At the tail of a rented racing quadcopter, one piece holds both antennas, folds in a crash and springs back; 500 are needed a year. Take as datum the deck midway between two aluminium posts, each 4.6 mm across and 25 mm high, 33 mm apart, with a fine diamond knurl up to 1 mm from each end; the piece pushes down over them, stays on at a 5 N pull and comes off by hand below 50 N, and a top plate rests on the posts' tops. The deck reaches up to 5 mm behind the posts, and the frame's lowest metal lies 10.7 mm below the datum: in a level landing this piece should touch before it. It carries a flanged SMA socket (1/4-36 thread, flange holes 12.2 mm apart) aimed backward and 25 to 45 degrees up, and, at least 25 mm away centre to centre, a crosswise T antenna with a bar of 4.2 to 5 mm, its lead laid in from the front.

Folding and gripping call for a rubbery plastic, so this is TPU of 95 Shore A. It is injection moulded, with slides for the sleeves, the socket's holes and the cross tube's ends. Everything open to the front has at least 1.3 degrees of draft.

The sleeves have a 4.8 mm bore and slide freely until three ribs at the top of each press 0.15 mm on the post. The pull-off force is estimated at 8 to 43 N and needs a test on knurled posts, since the ribs press mostly on the knurl. At 24.7 mm high, the holder leaves the top plate resting on the posts.

A hollow hood rises to a 2 mm face, tilted 35 degrees up, with a 6.5 mm hole for the socket. A 10 mm stem runs down to the cross tube, whose axis lies 29 mm from the middle of that face. The tube's underside lies 14.7 mm below the deck, so it lands 4 mm ahead of the metal.

The tube's 4 mm bore stretches over the antenna bar; the 5 mm size needs a test. A slit between the closed end collars gapes as the bar is bent in, and cable ties in two grooves draw it shut.

CAD program (build123d, mm):

```python
"""Antenna holder."""

import math
from build123d import *

CORNER_X = 16.5
STANDOFF_D = 4.6
REAR_STANDOFF = 25  # inside the holder's sleeves
HOLDER_H = REAR_STANDOFF - 0.3  # so that a top plate bears on the standoffs
SLEEVE_D = 6.6
SLEEVE_BORE, SLEEVE_LEAD_IN = 4.8, 0.3
RIB_R, RIB_LENGTH, RIB_GRIP = 0.5, 3, 0.15  # three ribs at the top of each bore press this deep on the standoff
HOOD_W = 30  # at its base
ROOM_MOUTH, ROOM_Z = (25, 20), 13.1  # the hood is hollow and open to the front: wide, high; height of its middle
ROOM_END = (18, 7.2)  # seat of the socket's flange
FACE_AT, FACE_TILT = (-10, 19.5), 35
FACE_W, FACE_H, FACE_T, FACE_BLEND_R = 21, 8, 2, 0.8
SMA_HOLE, SMA_SCREW, SMA_PITCH = 6.5, 2.6, 12.2  # SMA socket, 1/4-36, with a two-hole flange
TUBE_AT = (-16, -9.2)
TUBE_D, TUBE_LENGTH, TUBE_EDGE_R = 11, 22.5, 0.4
TUBE_BORE, TUBE_MOUTH = 4, 1.1  # the ends stretch over the bar of a T antenna, 4.2 to 5 across
COLLAR_W, TIE_W, TIE_D = 1.5, 3, 9.2  # a groove for a 2.5 mm cable tie behind each collar
HUB_POCKET, HUB_FLOOR_R = (11, 5.5, 2.5), 2  # takes the T's middle, open to the front: long, wide, corner radius
HUB_SLIT = 1.5  # from collar to collar: it gapes as the T is bent in, and the ties draw it shut on the bar
STEM_D, STEM_LEAN, STEM_LENGTH = 10, 28, 23
STEM_CHANNEL = 4.5  # the antenna's neck and lead are laid in from the front
STEM_BLEND_R = 1
DRAFT = 1.5  # of all that is open to the front
BREAK_THROUGH = 0.5
BACK = Plane.XZ.offset(SLEEVE_D / 2)
FACE = Plane((0, *FACE_AT), x_dir=(1, 0, 0), z_dir=(0, -math.cos(math.radians(FACE_TILT)), math.sin(math.radians(FACE_TILT))))
STEM = Plane((0, *TUBE_AT), x_dir=(1, 0, 0), z_dir=(0, math.sin(math.radians(STEM_LEAN)), math.cos(math.radians(STEM_LEAN))))
HUB = Plane(STEM.origin, x_dir=(1, 0, 0), z_dir=(0, -1, 0))
SLEEVES = [Location((CORNER_X, 0)), Location((-CORNER_X, 0), 180)]


def holder_body():
    """The holder's outside."""
    with BuildPart() as body:
        with BuildSketch():
            SlotCenterToCenter(2 * CORNER_X, SLEEVE_D)
        extrude(amount=HOLDER_H)
        # Hood: a pyramid from the sleeves' back to the socket's face
        with BuildSketch(BACK):
            Rectangle(HOOD_W, HOLDER_H, align=(Align.CENTER, Align.MIN))
        with BuildSketch(FACE):
            SlotOverall(FACE_W, FACE_H)
        loft(ruled=True)
        fillet(body.faces().sort_by_distance(FACE.origin)[0].edges(), FACE_BLEND_R)
        # Stem, blended into the hood
        with BuildSketch(STEM):
            Circle(STEM_D / 2)
        extrude(amount=STEM_LENGTH)
        fillet(body.edges(Select.NEW), STEM_BLEND_R)
        # Cross tube, blended into the stem
        with BuildSketch(STEM) as tube:
            Rectangle(TUBE_LENGTH, TUBE_D / 2, align=(Align.CENTER, Align.MIN))
            with Locations(*[(s * (TUBE_LENGTH / 2 - COLLAR_W - TIE_W / 2), TIE_D / 2) for s in (1, -1)]):
                Rectangle(TIE_W, TUBE_D, align=(Align.CENTER, Align.MIN), mode=Mode.SUBTRACT)
            fillet(tube.vertices().group_by(Axis.Y)[-1], TUBE_EDGE_R)
        revolve(axis=Axis(STEM.origin, STEM.x_dir))
        fillet(body.edges(Select.NEW), STEM_BLEND_R)
    return body.part


def holder_hollow():
    """All that is open to the front."""
    with BuildPart() as hollow:
        # Room inside the hood
        with BuildSketch(BACK) as mouth:
            with Locations((0, ROOM_Z)):
                Rectangle(*ROOM_MOUTH)
        with BuildSketch(FACE.offset(-FACE_T)):
            SlotOverall(*ROOM_END)
        loft(ruled=True)
        extrude(mouth.sketch, -SLEEVE_D - BREAK_THROUGH, taper=-DRAFT)
        # Channel of the stem, pocket and slit of the cross tube
        flare = math.tan(math.radians(DRAFT))
        with BuildSketch(STEM):
            Circle(STEM_CHANNEL / 2)
            Polygon(*[(s * (STEM_CHANNEL / 2 + flare * y), y) for s, y in ((-1, 0), (1, 0), (1, 2 * STEM_D), (-1, 2 * STEM_D))], align=None)
        extrude(amount=STEM_LENGTH)
        with BuildSketch(HUB.offset(HUB_POCKET[1] / 2)):
            RectangleRounded(*HUB_POCKET)
        extrude(amount=-TUBE_D, taper=-DRAFT)
        fillet(hollow.faces().filter_by(HUB).sort_by_distance(HUB.origin)[0].edges(), HUB_FLOOR_R)
        with BuildSketch(HUB):
            Rectangle(TUBE_LENGTH - 2 * COLLAR_W, HUB_SLIT)
        extrude(amount=-TUBE_D / 2 - BREAK_THROUGH, taper=-DRAFT)
    return hollow.part


def socket_holes():
    with BuildSketch() as holes:
        Circle(SMA_HOLE / 2)
        with GridLocations(SMA_PITCH, 0, 2, 1):
            Circle(SMA_SCREW / 2)
    return FACE * holes.sketch


def sleeve_bore():
    with BuildPart() as bore:
        with BuildSketch(Plane.XZ):
            r = SLEEVE_BORE / 2
            Polygon((0, 0), (r + SLEEVE_LEAD_IN, 0), (r, SLEEVE_LEAD_IN), (r, HOLDER_H), (0, HOLDER_H), align=None)
        revolve(axis=Axis.Z)
        with Locations((0, 0, HOLDER_H)), PolarLocations(STANDOFF_D / 2 - RIB_GRIP + RIB_R, 3):
            Cylinder(RIB_R, RIB_LENGTH, align=(Align.CENTER, Align.CENTER, Align.MAX), mode=Mode.SUBTRACT)
            with Locations((0, 0, -RIB_LENGTH)):
                Sphere(RIB_R, mode=Mode.SUBTRACT)
    return bore.part


def tube_bore():
    """The right half."""
    with BuildPart() as bore:
        with BuildSketch(HUB):
            r, end = TUBE_BORE / 2, TUBE_LENGTH / 2
            Polygon((0, 0), (end, 0), (end, r + TUBE_MOUTH), (end - TUBE_MOUTH, r), (0, r), align=None)
        revolve(axis=Axis(HUB.origin, HUB.x_dir))
    return bore.part


with BuildPart() as holder:
    add(holder_body())
    add(holder_hollow(), mode=Mode.SUBTRACT)
    extrude(socket_holes(), -FACE_T, mode=Mode.SUBTRACT)
    with Locations(*SLEEVES):
        add(sleeve_bore(), mode=Mode.SUBTRACT)
    add([tube_bore(), tube_bore().mirror(Plane.YZ)], mode=Mode.SUBTRACT)

result = holder.part
```
